This part closes the underside of a robot arm's base, carries a circuit board and takes the heat of two braking resistors. It lies in a recess 100.4 mm across and 3.3 mm deep, whose floor has four M3 threads on an 87.5 mm circle at 45° to the x axis, and nothing may stand below the base's underside, which rests on a bench. Measured from the base's axis, the board's three press-in standoffs have 4.2 mm shanks on a 70 mm circle at 60°, 180° and 300°, and the resistors, 5 mm thick, are each held by an M3 screw at (−20.5, −21.9) and (7.5, −21.9) mm; an emergency stop puts about 20 J into each within 0.1 s. Between them a thermal fuse, 8.3 mm by 7.5 mm, is glued to the cover with its middle at (−6.5, −15.75) mm; it opens at 94 °C. The arm is used indoors, and 1,000 covers are needed a year.

The cover must be flat, conduct heat and stay inside the recess. A laser-cut disc of 5052-H32 does all three without tooling.

It is 100 mm across, which leaves 0.2 mm all round, and 3 mm thick, which leaves 0.3 mm over the bench. The disc weighs about 63 g and stores 57 J/K, so the 40 J of one stop warms it by less than 1 K once the heat has spread. Repeated stops add up, and the plain sheet between the resistors carries their heat to the fuse.

The four fixing holes are countersunk from below to 7.1 mm, which puts the M3 heads 0.2 mm under the face. The standoffs' holes are reamed to 4.2 mm for their press fit. The resistors' holes are tapped right through: 3 mm gives six turns of M3, and no nut stands out underneath.

The model, in build123d:

```python
"""Base cover. z = 0 is its underside, 0.3 mm above the base's."""

import math
from collections import namedtuple
from build123d import *

PITCH = {2.5: 0.45, 3: 0.5, 4: 0.7, 5: 0.8, 6: 1, 12: 1, 14: 1, 16: 1.5}
CLEARANCE = {2.5: 2.9, 3: 3.4, 4: 4.5, 5: 5.5}
SINK, SUNK = 2.24, 0.2  # head of an ISO 10642 screw in thread diameters, and how far it lies under the face


def spaced(count, first=0):
    return [first + 360 * k / count for k in range(count)]


def polar(d, angle, z=0):
    """The point at that angle on a circle of diameter d."""
    return Vector(d / 2 * math.cos(math.radians(angle)), d / 2 * math.sin(math.radians(angle)), z)


COVER = 100
COVER_SHEET = 3
COVER_CIRCLE = 87.5
BASE_BOARD_CIRCLE = 70
STANDOFF_SHANK = 4.2
RESISTOR_HOLE = 19.9
CUT_OUT_AT, RESISTOR_STEP = (-6.5, -2), 14  # where the thermal fuse's legs turn up, and how far to each side of it the resistors' legs do
RESISTORS_AT = [(CUT_OUT_AT[0] + side * RESISTOR_STEP, CUT_OUT_AT[1]) for side in (-1, 1)]


def broken(section):
    """A half section of (diameter, z) or (diameter, z, chamfer) corners, as (radius, z) points with the chamfers cut."""
    corners, points = [Vector(c[0] / 2, c[1]) for c in section], []
    for k, (corner, at) in enumerate(zip(section, corners)):
        sides = (corners[k - 1], corners[(k + 1) % len(corners)])
        points += [at + (side - at).normalized() * corner[2] for side in sides] if len(corner) > 2 else [at]
    return [(p.X, p.Y) for p in points]


def half(section, frame=Plane.XY):
    """The face of a half section, to be revolved about the frame's z."""
    return Face(Wire.make_polygon([frame.from_local_coords((r, 0, z)) for r, z in broken(section)]))


def turned(section, frame=Plane.XY):
    return Solid.revolve(half(section, frame), 360, Axis(frame.origin, frame.z_dir))


Bore = namedtuple("Bore", "at way d depth through tap thread sink ream", defaults=(True, 0, 0, 0, False))


def on_face(circle, z, angles, way):
    return [(polar(circle, a, z), Vector(0, 0, way)) for a in angles]


def sunk(spots, depth, m=3):
    return [Bore(at, way, CLEARANCE[m], depth, sink=round(SINK * m + 2 * SUNK, 2)) for at, way in spots]


def reamed(spots, d, depth, through=True):
    return [Bore(at, way, d, depth, through, ream=True) for at, way in spots]


def tapped(spots, m, thread, through=False):
    return [Bore(at, way, m - PITCH[m], thread + (0 if through else 3 * PITCH[m]), through, m, thread) for at, way in spots]


def drill(holes, frame=Plane.XY):
    """Cuts the holes in the part that is being built."""
    cutters = []
    for h in holes:
        mouth = [(h.tap, 0), (h.tap, h.thread), (h.d, h.thread)] if h.tap else [(h.sink, 0), (h.d, (h.sink - h.d) / 2)] if h.sink else [(h.d, 0)]
        section = list(dict.fromkeys([(0, 0), *mouth, (h.d, h.depth), (0, h.depth)]))
        cutters.append(turned(section, Plane(h.at, z_dir=h.way)).moved(frame.location))
    add(cutters, mode=Mode.SUBTRACT)


def resistor_spots(z, way):
    return [(Vector(x, y - RESISTOR_HOLE, z), Vector(0, 0, way)) for x, y in RESISTORS_AT]


def base_cover_holes():
    holes = sunk(on_face(COVER_CIRCLE, 0, spaced(4, 45), 1), COVER_SHEET) + reamed(on_face(BASE_BOARD_CIRCLE, 0, spaced(3, 60), 1), STANDOFF_SHANK, COVER_SHEET)
    return holes + tapped(resistor_spots(0, 1), 3, COVER_SHEET, through=True)


with BuildPart() as cover:
    with BuildSketch():
        Circle(COVER / 2)
    extrude(amount=COVER_SHEET)
    drill(base_cover_holes())

result = cover.part
```
